A walking robot carries its 420 g battery pack flat on a 3 mm aluminium deck, and one of these parts at each end keeps the pack from sliding lengthwise. The pack is 50 mm wide and 26 mm high, and its ends are half round, so they stand out furthest 13 mm above the deck.

Take the face that meets the pack as the datum. The same part must suit both ends, where the only deck common to both runs from 13 to 28 mm behind that face. It has two M3 threads there, 20 mm back and 8 mm either side of the centre line. A hard set-down pushes with 21 N. The yearly need is 120.

The pack pushes at 13 mm, so the upright has to reach past that: it is 18 mm high, and the round end cannot ride over it. A plain angle does this, laser-cut from 2 mm aluminium 5052-H32 and bent once, with an inside radius of 2 mm.

The foot points away from the pack, so both screws can be reached with the pack in place. It is 25 mm long, because it must bridge the first 13 mm, where one end has no deck, and still surround the threads at 20 mm.

The 30 mm width gives both screws room. The push acts 12 mm above the middle of the foot's sheet: 21 x 12 = 252 N mm. Across the two 3.4 mm holes, 23.2 mm of sheet remains, and the stress is 252 / (23.2 x 2² / 6) = 16 MPa, about a tenth of yield.

The part in CadQuery (millimetres):

```python
"""Battery stop."""

import cadquery as cq

SHEET = 2
M3_CLEAR = 3.4
STOP_W, STOP_H, STOP_FOOT, STOP_SCREW = 30, 18, 25, (20, 8)
CORNER = 3

half, start = STOP_W / 2, 2 * SHEET

# The bend's inner radius is one thickness.
stop = (
    cq.Workplane("XZ")
    .moveTo(STOP_FOOT, 0)
    .lineTo(start, 0)
    .tangentArcPoint((0, start), relative=False)
    .lineTo(0, STOP_H)
    .lineTo(SHEET, STOP_H)
    .lineTo(SHEET, start)
    .tangentArcPoint((start, SHEET), relative=False)
    .lineTo(STOP_FOOT, SHEET)
    .close()
    .extrude(half, both=True)
    .edges("|Z and >X")
    .fillet(CORNER)
    .edges("|X and >Z")
    .fillet(CORNER)
)

x, y = STOP_SCREW
holes = cq.Workplane("XY").pushPoints([(x, y), (x, -y)]).circle(M3_CLEAR / 2).extrude(SHEET)

result = stop.cut(holes)
```
